- Carrying handle on the lid of a 2.8 kg equipment case, gripped by one bare hand.
- Datum: the middle of the lid's flat top, x along the case, z up.
- It is held by two fixed anchors at x = -71.5 and +71.5. Each has a round shank of 6.5 mm up to z = 3.1, then a head up to z = 5.3.
- Each head is at most 12.4 mm wide and reaches 5 mm inward and 10.5 mm outward from its shank's axis.
- Lift: 28 N upward at the middle.
- Total height when not in use: no more than 20 mm above the lid, so that cases slide into racks.
- Outdoors, -10 to 40 °C, with rough handling in vans.
- Quantity: 2,000 a year.

A rigid bail would need pivots and would stand up to be knocked. A flexible strap lies low and gives way, so this is one moulding in TPU of 95 Shore A, 179 x 26 mm and only 10 mm high at its crown.

It must rise to let fingers under. Each end has a slot 18 mm long on the 6.5 mm shank, so it can slide inward 11.25 mm. The 22.5 mm gained over 143 mm lets the middle bow up by about √(3 x 22.5 x 143 / 8) = 35 mm. A 5 mm arch moulded underneath gives the fingers a start.

The slots are this long for the sake of a whole hand. Four fingers, some 85 mm wide, hold the strap level and leave 29 mm to each anchor, and fingers about 20 mm thick at the knuckles need some 25 mm under it. With slots of 11 mm each end would slide only 4.25 mm: the middle could still bow up by 21 mm, but across the hand the strap would clear the lid by only √(33.25² - 29²) = 16 mm. With 11.25 mm it clears the lid by √(40.25² - 29²) = 28 mm, and still by √(35.25² - 24²) = 26 mm where each anchor's head holds it down for 5 mm inward.

Lifted to a peak, each end pulls with about 14 x 83 / 42 = 28 N. The weakest place is the web behind the slot, 3.5 mm deep and 3 mm thick, which sees 28 / (2 x 3.5 x 3) = 1.3 MPa of shear. The floor under each anchor's head is 3 mm thick, which leaves 0.1 mm to slide. The pocket around the head is open outward, and the strap's top edges are chamfered for the hand. At rest the last 4 mm of each slot lie open beyond the head, but the strap on both sides of the slot stays under the head and guides the web in.

The model, in FreeCAD:

```python
"""Handle."""

import FreeCAD as App
import Part
from FreeCAD import Vector

HANDLE_X, HANDLE_Y, HANDLE_T, HANDLE_RISE, ANCHOR_X = 89.5, 13, 5, 5, 71.5


def rounded_block(x0, x1, y0, y1, z0, z1, r):
    """A box with rounded upright edges."""
    box = Part.makeBox(x1 - x0, y1 - y0, z1 - z0, Vector(x0, y0, z0))
    upright = [e for e in box.Edges if e.BoundBox.ZLength > (z1 - z0) / 2]
    return box.makeFillet(r, upright)


def slot(length, width, x, height):
    """A slot along x, centred on (x, 0), from the ground up."""
    r = width / 2
    h = length / 2 - r
    wire = Part.Wire([
        Part.LineSegment(Vector(x - h, -r, 0), Vector(x + h, -r, 0)).toShape(),
        Part.Arc(Vector(x + h, -r, 0), Vector(x + h + r, 0, 0), Vector(x + h, r, 0)).toShape(),
        Part.LineSegment(Vector(x + h, r, 0), Vector(x - h, r, 0)).toShape(),
        Part.Arc(Vector(x - h, r, 0), Vector(x - h - r, 0, 0), Vector(x - h, -r, 0)).toShape(),
    ])
    return Part.Face(wire).extrude(Vector(0, 0, height))


def handle_arch(y):
    """From the front: the strap's lower face."""
    curve = Part.BSplineCurve()
    curve.interpolate(
        Points=[Vector(-56, y, 0), Vector(0, y, HANDLE_RISE), Vector(56, y, 0)],
        InitialTangent=Vector(1, 0, 0.12),
        FinalTangent=Vector(1, 0, -0.12),
    )
    return curve.toShape()


y = -HANDLE_Y
crown = Part.Arc(
    Vector(-HANDLE_X, y, HANDLE_T - 1),
    Vector(0, y, HANDLE_T + HANDLE_RISE),
    Vector(HANDLE_X, y, HANDLE_T - 1),
).toShape()
right = Part.makePolygon([Vector(HANDLE_X, y, HANDLE_T - 1), Vector(HANDLE_X, y, 0), Vector(56, y, 0)])
left = Part.makePolygon([Vector(-56, y, 0), Vector(-HANDLE_X, y, 0), Vector(-HANDLE_X, y, HANDLE_T - 1)])
profile = Part.Wire([crown] + right.Edges + [handle_arch(y)] + left.Edges)

part = Part.Face(profile).extrude(Vector(0, 2 * HANDLE_Y, 0))
part = part.makeChamfer(2, [e for e in part.Edges if isinstance(e.Curve, Part.Circle)])
part = part.common(rounded_block(-HANDLE_X, HANDLE_X, -HANDLE_Y, HANDLE_Y, 0, 12, 3))

for s in (-1, 1):  # the strap slides in on its anchors as it is lifted
    x0, x1 = sorted((s * (ANCHOR_X - 6), s * (HANDLE_X + 5)))
    part = part.cut(rounded_block(x0, x1, -6.5, 6.5, 3, 12, 3))
    part = part.cut(slot(18, 7, s * (ANCHOR_X + 5.5), 3))

result = part.removeSplitter()
Part.show(result)
```
